This rotating body of an open differential carries 1,500 N m from a ring gear to a cross shaft. Sizes are in mm from the gears' apex on the axle axis; the ring gear's side is negative.

- Bearing cones: bore 41.275, width 19.812, back faces at +69.5 and -72.5.
- Ring gear: bore 132, face at -47.5, slid on from the plus end; eight 7/16 inch bolts on a 160 circle, heads behind.
- Two side gears: 79 across, from ±13.5 to ±50, hubs 42.92; flat washers 67 across, 0.75 to 1.25 thick, outer faces at ±33.
- Two spider gears: 56 across; dished washers 39 across, outer radius 48.5.
- Cross shaft: 17.45 x 124, square to the axis.
- Spring pin: 6 x 40, parallel to the axle axis, through the shaft 55 out, removable.
- Axle shafts: 31.75.
- Gears fitted after casting; splash oil reaches all washers.
- Swing under 205.
- 50,000 a year.

One ductile iron casting keeps both bearing seats on one body. A single sand core forms the cavity, windows and oil ways.

The windows, 84 x 66 mm, pass the 79 mm side gears with 2.5 mm to spare each side. Their frames are turned to 128 mm, inside the ring gear's 132 mm bore. The bearing seats are 41.325 mm, a 0.05 mm press fit.

Around the cross shaft the wall is about 12.5 mm thick. It takes 1,500 / (2 x 0.054) = 13.9 kN, or 64 MPa on the bore. The spherical seats are milled through the windows to a radius of 48.5 mm.

Pockets of 43 mm give the gear hubs 0.08 mm of play. The flat washers are centred in recesses 0.5 mm deep, shallower than the thinnest washer.

The flange, 182 mm across, leaves 5.25 mm outside the bolt holes. The pin's hole narrows from 6 to 5 mm as a stop, then opens to 11.5 mm through the flange for a punch.

The part in CadQuery (millimetres):

```python
"""Case."""

import cadquery as cq
from math import cos, radians, sin, tan

CONE_BORE = 41.275
TOP_SHOULDER, LOW_SHOULDER, HUB_L, NECK_D = 69.5, -72.5, 19, 53
SEAT_D, SEAT_FILLET, CHAMFER = CONE_BORE + 0.05, 1, 1  # press fit in the bearing cone
FLANGE_D, FLANGE_FACE, FLANGE_BACK, FLANGE_ROUND = 182, -47.5, -58, 2
LOW_NECK = -68  # where the flange's conical back meets the neck
PILOT_D, PILOT_TOP, PILOT_RELIEF_W, PILOT_RELIEF = 132, -36, 4, 0.3  # spigot for the 8.875 inch ring gear
BOLTS, BOLT_CIRCLE, BOLT_HOLE, SPOT_D, SPOT_Z = 8, 160, 11.5, 28, -57  # 7/16 inch ring gear bolts
BELL_R, BELL_FOOT_D = 61, 124
FRAME_D, FRAME_W, FRAME_FOOT, FRAME_ROUND = 128, 102, -38, 22
DRAFT, BLEND, CHEEK_ROUND = 2, 3, 12
DOME = [*[(z, 69, 70, 70) for z in range(-40, 10, 10)], (10, 68.5, 70, 70), (20, 66.5, 70, 70), (30, 62.5, 68.5, 68), (38, 58.5, 64, 64.5),
        (46, 52.5, 56.5, 55.5), (53, 44.5, 49.5, 47), (59, 36, 40.5, 38.5), (64, 29, 32.5, 31.5), (70, 26.5, 26.5, 26.5), (77, 26.5, 26.5, 26.5)]
WINDOW_W, WINDOW_H, WINDOW_ROUND = 84, 66, 20
FLARE = FRAME_D * tan(radians(DRAFT))  # the windows widen toward the mould's parting
CORE_DRAFT = 1.5  # the core's box parts at z = 0 and opens along the axle axis
CAVITY_R, CORNER_R, CORNER_Z = 50.5, 42, 35.5
THRUST_Z, PAD_D, RECESS_D, RECESS_DEPTH, OIL_WAY_W, OIL_WAY_DEPTH = 33, 72, 67.4, 0.5, 6, 2
SPHERE_R, CROSS_BORE = 48.5, 17.5  # spider seats
POCKET_D, POCKET_Z, AXLE_BORE = 43, 51, 33.5
PIN_D = 6
PIN_L = 40
PIN_X, PIN_BOSS_D, PIN_SPOT_D, SCALLOP_D, SCALLOP_Z, PUNCH_HOLE, PUNCH_STEP_Z = 55, 12, 13, 18, 38, 5, -40
DRILL_POINT = tan(radians(20)) / 2  # length of a 140 degree point, per diameter
BORE_CHAMFER = 0.5


def polar(r, angle):
    return r * cos(radians(angle)), r * sin(radians(angle))


def corner(x, y):
    """Selector of the sketch's corner nearest to the point."""
    return cq.selectors.NearestToPointSelector((x, y, 0))


def dome_section(z, r, edge, crest):
    radii = 2 * [crest, edge, r, r, r, r, r, edge]
    points = [cq.Vector(*polar(radius, 90 + 360 * k / len(radii)), z) for k, radius in enumerate(radii)]
    return cq.Wire.assembleEdges([cq.Edge.makeSpline(points, periodic=True, parameters=list(range(len(radii) + 1)))])


def case_outside(stock=0):
    """The solid case, with stock on every turned face."""
    neck, rim, seat, pilot = NECK_D / 2, FLANGE_D / 2, SEAT_D / 2 + stock, PILOT_D / 2 + stock
    top, low, face = TOP_SHOULDER + stock, LOW_SHOULDER - stock, FLANGE_FACE + stock
    foot = (BELL_FOOT_D / 2, PILOT_TOP + (PILOT_D - BELL_FOOT_D) / 2)

    # Ribbed dome, with the flat cheeks of the window frames
    frame = (
        cq.Workplane("XZ", origin=(0, 0, FRAME_FOOT + FLANGE_D / 2))
        .placeSketch(cq.Sketch().rect(FRAME_W, FLANGE_D).vertices().fillet(FRAME_ROUND))
        .extrude(rim, taper=DRAFT)
        .mirror("XZ", union=True)
    )
    dome = (
        cq.Workplane(obj=cq.Solid.makeLoft([dome_section(*row) for row in DOME]))
        .intersect(frame)
        .edges("%BSPLINE")
        .filter(lambda e: abs(e.Center().x) > neck and e.Center().z > 0)
        .fillet(CHEEK_ROUND)
    )

    # Bell round the spider seats
    waist = polar(BELL_R, DRAFT)
    skirt = (2 * foot[0] - waist[0], 2 * foot[1] - waist[1])
    bell = (
        cq.Workplane("XZ")
        .moveTo(*waist)
        .threePointArc(polar(BELL_R, (DRAFT + 90) / 2), (0, BELL_R))
        .lineTo(0, skirt[1])
        .lineTo(*skirt)
        .close()
        .revolve()
    )

    def on_seam(edge):
        """Whether the edge lies where the bell meets the dome."""
        middle = cq.Vertex.makeVertex(*edge.positionAt(0.5).toTuple())
        return max(bell.val().distance(middle), dome.val().distance(middle)) < 0.01

    body = dome.union(bell).edges().filter(on_seam).fillet(BLEND)

    # Turned face of the frames and top shoulder
    body = body.intersect(
        cq.Workplane("XY", origin=(0, 0, FLANGE_FACE)).circle(FRAME_D / 2 + stock).extrude(top - FLANGE_FACE)
    )

    # Pilot, flange and both hubs
    outline = [(0, top + HUB_L), (0, low - HUB_L), (seat, low - HUB_L), (seat, low), (neck, low), (neck, LOW_NECK),
               (rim, FLANGE_BACK), (rim, face), (pilot + SEAT_FILLET + PILOT_RELIEF_W, face), (pilot + SEAT_FILLET, face - PILOT_RELIEF), (pilot, face - PILOT_RELIEF),
               (pilot, PILOT_TOP - stock), (BELL_R, foot[1] + foot[0] - BELL_R), (seat + 2 * SEAT_FILLET, top), (seat, top), (seat, top + HUB_L)]
    turned = (
        cq.Sketch()
        .face(cq.Wire.makePolygon([cq.Vector(*p) for p in outline], close=True))
        .vertices(corner(seat, top + HUB_L) + corner(seat, low - HUB_L) + corner(rim, face))
        .chamfer(CHAMFER)
        .reset()
        .vertices(corner(seat, top) + corner(seat, low) + corner(pilot, face))
        .fillet(SEAT_FILLET)
        .reset()
        .vertices(corner(rim, FLANGE_BACK))
        .fillet(FLANGE_ROUND)
        .reset()
        .vertices(corner(neck, LOW_NECK))
        .fillet(BLEND)
        .reset()
    )
    body = body.union(cq.Workplane("XZ").placeSketch(turned).revolve())

    # Boss for the roll pin
    return body.union(cq.Workplane("XY", origin=(PIN_X, 0, 0)).circle(PIN_BOSS_D / 2).extrude(PIN_L / 2 + stock))


def drafted_outline(width, height):
    """Corners of an outline whose sides lean in from the core's parting."""
    half = [(width / 2 - abs(z) * tan(radians(CORE_DRAFT)), z) for z in (-height / 2, 0, height / 2)]
    return half + [(-x, -z) for x, z in half]


def case_cavity(stock=0):
    """The room for the gears, with both windows and the axle passage; stock is left on every machined face."""
    bore, pocket, floor, thrust = AXLE_BORE / 2 - stock, POCKET_D / 2 - stock, POCKET_Z - stock, THRUST_Z - stock
    reach, lean = FLANGE_D / 2, tan(radians(CORE_DRAFT))
    taper = lean if stock else 0

    # Barrel round the gears, between two flat walls
    barrel = (
        cq.Sketch()
        .arc((CORNER_R, CORNER_Z), (CAVITY_R, 0), (CORNER_R, -CORNER_Z))
        .segment((CORNER_R, -CORNER_Z), (0, -CORNER_Z))
        .segment((0, -CORNER_Z), (0, CORNER_Z))
        .segment((0, CORNER_Z), (CORNER_R, CORNER_Z))
        .assemble()
        .reset()
        .vertices(">X")
        .fillet(BLEND)
        .reset()
    )
    walls = (
        cq.Workplane("XZ")
        .polyline(drafted_outline(WINDOW_W + FLARE, FLANGE_D))
        .close()
        .extrude(reach, taper=DRAFT)
        .mirror("XZ", union=True)
    )
    room = cq.Workplane("XZ").placeSketch(barrel).revolve().intersect(walls)

    # Windows
    outline = drafted_outline(WINDOW_W + FLARE, WINDOW_H + FLARE)
    window = (
        cq.Sketch()
        .face(cq.Wire.makePolygon([cq.Vector(*p) for p in outline], close=True))
        .vertices("<Y or >Y")
        .fillet(WINDOW_ROUND + FLARE / 2)
        .reset()
    )
    room = room.union(
        cq.Workplane("XZ").placeSketch(window).extrude(reach, taper=DRAFT).mirror("XZ", union=True)
    )

    # Spherical seats, and thrust pads with a recess that centres the washer
    pad = cq.Workplane(
        obj=cq.Solid.makeCone(PAD_D / 2 - stock, PAD_D / 2 + 2 * BLEND, 2 * BLEND + stock)
    ).translate((0, 0, thrust - RECESS_DEPTH))
    room = (
        room.union(cq.Workplane("XY").sphere(SPHERE_R - stock, angle1=-45, angle2=45))
        .cut(pad)
        .cut(pad.mirror("XY"))
    )
    if not stock:
        room = room.union(cq.Workplane("XY").cylinder(2 * THRUST_Z, RECESS_D / 2))

    # Pockets for the side gears' hubs and the axle passage
    room = room.union(
        cq.Workplane("XZ")
        .polyline([(0, 0), (pocket + CHAMFER + taper * thrust, 0), (pocket + CHAMFER, thrust), (pocket, thrust + CHAMFER), (pocket - taper * (floor - thrust), floor - stock),
                   (bore, floor), (bore - taper * (reach + HUB_L - floor), reach + HUB_L), (0, reach + HUB_L)])
        .close()
        .revolve()
        .mirror("XY", union=True)
    )

    # Cored oil ways, from the axle passage along each pocket and out behind the washer
    for across, height in ((POCKET_D, POCKET_Z), (PAD_D + 2 * OIL_WAY_DEPTH, THRUST_Z)):
        room = room.union(
            cq.Workplane("XY")
            .slot2D(across + 2 * (OIL_WAY_DEPTH + height * lean), OIL_WAY_W + 2 * height * lean)
            .extrude(height + OIL_WAY_DEPTH, taper=CORE_DRAFT)
            .mirror("XY", union=True)
        )
    return room


case = case_outside().cut(case_cavity())

# Lead-ins for the axle shafts
case = (
    case.edges("%CIRCLE")
    .filter(lambda e: e.radius() < AXLE_BORE / 2 + 0.1 and abs(e.Center().z) > TOP_SHOULDER)
    .chamfer(BORE_CHAMFER)
)

cross_bore = cq.Workplane("XY").cylinder(FLANGE_D, CROSS_BORE / 2).rotate((0, 0, 0), (0, 1, 0), 90)
case = (
    case.copyWorkplane(cq.Workplane("XY", origin=(0, 0, FLANGE_FACE)))
    .polarArray(BOLT_CIRCLE / 2, 180 / BOLTS, 360, BOLTS)
    .cskHole(BOLT_HOLE, BOLT_HOLE + 2 * BORE_CHAMFER, 90)
    .copyWorkplane(cq.Workplane("XY", origin=(0, 0, SPOT_Z)))
    .polarArray(BOLT_CIRCLE / 2, 180 / BOLTS, 360, BOLTS)
    .circle(SPOT_D / 2)
    .cutBlind(-HUB_L)
    .cut(cross_bore)
)

# Scallop for the drill's holder, spot face and hole for the roll pin, which seats flush
case = (
    case.copyWorkplane(cq.Workplane("XY", origin=(PIN_X, 0, SCALLOP_Z)))
    .circle(SCALLOP_D / 2)
    .cutBlind(PIN_L)
    .copyWorkplane(cq.Workplane("XY", origin=(PIN_X, 0, PIN_L / 2)))
    .circle(PIN_SPOT_D / 2)
    .cutBlind(PIN_L)
    .copyWorkplane(cq.Workplane("XY", origin=(PIN_X, 0, PIN_L / 2)))
    .pushPoints([(0, 0)])
    .cskHole(PIN_D, PIN_D + 2 * BORE_CHAMFER, 90, PIN_L)
)

# Stepped hole through which a punch drives the pin out again
drill_point = cq.Workplane(obj=cq.Solid.makeCone(BOLT_HOLE / 2, 0, DRILL_POINT * BOLT_HOLE))
case = (
    case.copyWorkplane(cq.Workplane("XY", origin=(PIN_X, 0, PUNCH_STEP_Z)))
    .circle(BOLT_HOLE / 2)
    .cutBlind(-PIN_L)
    .cut(drill_point.translate((PIN_X, 0, PUNCH_STEP_Z)))
    .copyWorkplane(cq.Workplane("XY", origin=(PIN_X, 0, 0)))
    .pushPoints([(0, 0)])
    .hole(PUNCH_HOLE)
)

result = case
```
